A robot gripper has two fingers that swing open in opposite directions from one servo. This piece sits on the servo's output, carries one finger and drives the other. Heights are from the servo's face.

- Output: 24-tooth spline, 5.9 mm over the teeth and 5.45 mm at the roots, 3 mm long, then a plain end 5.25 mm across up to z = 3.5; M3 thread in its centre.
- The second finger turns on a parallel axis 25.4 mm away, at equal and opposite speed, through an equal gear of acetal.
- The finger's plate lies at z = 7.3, held by four M2 screws on a 16.66 mm circle. It reaches 12.5 mm round the axis, and so over the other gear.
- Gripping torque 0.27 N m, stall 1.37 N m; travel 90°.
- No lash on the spline.
- 400 a year, run dry.

The spline decides the material. At stall, 1,370 N mm at 2.84 mm radius is 480 N, on 24 flanks 0.225 mm high and 2.4 mm long: 37 MPa. Plastic would creep and work loose, so the gear is 6061 aluminium, broached 0.02 mm tight on the spline and anodised. The bore is blind, and grooves that end in solid metal at z = 3, level with the output's teeth, leave the broach no run-out and its chips no room. A relief 6.1 mm across, turned before broaching, therefore runs from z = 3 to 3.5. It clears the 5.88 mm grooves by 0.11 mm all round, and takes nothing from the spline's length.

For a 25.4 mm centre distance I choose 25 teeth of module 1 with a profile shift of 0.2, which spreads the standard 25 mm to suit. Each tooth is thinned by 0.1 mm for backlash. Turning and hobbing need no special tooling for the teeth at 400 a year.

The other gear's tips come within 11.7 mm of this axis, under the plate's 12.5 mm root. A boss 21 mm across and 0.5 mm high therefore lifts the plate clear of them. The centre screw's head sinks into a 6.5 mm counterbore, and four M2 threads run through boss and rim.

CAD program (CadQuery, mm):

```python
"""Drive gear."""

import math
import cadquery as cq

M2 = 2
M3_CLOSE = 3.2
PATTERN_R = 8.33
EDGE_BREAK = 0.3
SPLINE_TEETH, SPLINE_MAJOR, SPLINE_MINOR = 24, 5.9, 5.45  # 24-tooth hobby servo spline
SPLINE_TIGHT, SPLINE_PILOT = 0.02, 5.4  # the gear is a push fit, without lash
SPLINE_H = 3
OUTPUT_H = 3.5
SPLINE_RELIEF_D = 6.1  # wider than the grooves, for the broach's run-out and chips
HORN_D = 21
HORN_T = 4.5
HORN_HUB_D = 10
HORN_LIFT, SCREW_SEAT, SCREW_ROOM_D = 0.3, 4.7, 6.5
GEAR_TEETH, GEAR_MODULE, GEAR_SHIFT, GEAR_BACKLASH, PRESSURE_ANGLE = 25, 1, 0.2, 0.1, 20
GEAR_H = 7.3
GEAR_BOSS = 0.5  # carries the finger plate clear of the other gear's teeth


def polar(radius, angle):
    return radius * math.cos(math.radians(angle)), radius * math.sin(math.radians(angle))


DIAMOND = [polar(PATTERN_R, a) for a in range(0, 360, 90)]


def spline_points(tight=0):
    return [polar(((SPLINE_MINOR if k % 2 else SPLINE_MAJOR) - tight) / 2, 180 * k / SPLINE_TEETH) for k in range(2 * SPLINE_TEETH)]


GEAR_TIP_R = GEAR_MODULE * (GEAR_TEETH / 2 + 1 + GEAR_SHIFT)


def gear_rim(plane):
    """Involute teeth, the first on +x."""
    pitch_r, alpha = GEAR_MODULE * GEAR_TEETH / 2, math.radians(PRESSURE_ANGLE)
    base_r, root_r = pitch_r * math.cos(alpha), GEAR_TIP_R - 2.25 * GEAR_MODULE
    thickness = GEAR_MODULE * (math.pi / 2 + 2 * GEAR_SHIFT * math.tan(alpha)) - GEAR_BACKLASH

    def flank(radius, centre, side):
        roll = math.acos(min(base_r / radius, 1))
        half = thickness / (2 * pitch_r) + math.tan(alpha) - alpha - math.tan(roll) + roll
        return polar(radius, centre + side * math.degrees(half))

    step = 360 / GEAR_TEETH
    rim = plane.moveTo(*flank(root_r, 0, -1))
    for centre in (k * step for k in range(GEAR_TEETH)):
        rim = (
            rim.threePointArc(flank(pitch_r, centre, -1), flank(GEAR_TIP_R, centre, -1))
            .threePointArc(polar(GEAR_TIP_R, centre), flank(GEAR_TIP_R, centre, 1))
            .threePointArc(flank(pitch_r, centre, 1), flank(root_r, centre, 1))
            .threePointArc(polar(root_r, centre + step / 2), flank(root_r, centre + step, -1))
        )
    return rim.close()


top = GEAR_H
boss = GEAR_BOSS
foot = HORN_LIFT  # the hub ends just over the servo's face

part = gear_rim(cq.Workplane("XY", origin=(0, 0, top - boss))).extrude(-HORN_T)
part = part.union(cq.Workplane("XY", origin=(0, 0, top - boss)).circle(HORN_D / 2).extrude(boss))
part = part.union(cq.Workplane("XY", origin=(0, 0, foot)).circle(HORN_HUB_D / 2).extrude(top - foot))

part = (
    part.copyWorkplane(cq.Workplane("XY", origin=(0, 0, top)))
    .cboreHole(M3_CLOSE, SCREW_ROOM_D, top - SCREW_SEAT)
    .copyWorkplane(cq.Workplane("XY", origin=(0, 0, top)))
    .pushPoints(DIAMOND)
    .hole(M2)
)

# the pilot with its broken edge, and the relief at the end of the grooves, turned before broaching
bore = (
    cq.Workplane("XZ")
    .polyline([
        (0, foot),
        (SPLINE_PILOT / 2 + EDGE_BREAK, foot),
        (SPLINE_PILOT / 2, foot + EDGE_BREAK),
        (SPLINE_PILOT / 2, SPLINE_H),
        (SPLINE_RELIEF_D / 2, SPLINE_H),
        (SPLINE_RELIEF_D / 2, OUTPUT_H),
        (0, OUTPUT_H),
    ])
    .close()
    .revolve(360, (0, 0, 0), (0, 1, 0))
)
part = part.cut(bore)
part = part.cut(cq.Workplane("XY").polyline(spline_points(SPLINE_TIGHT)).close().extrude(SPLINE_H))

result = part
```
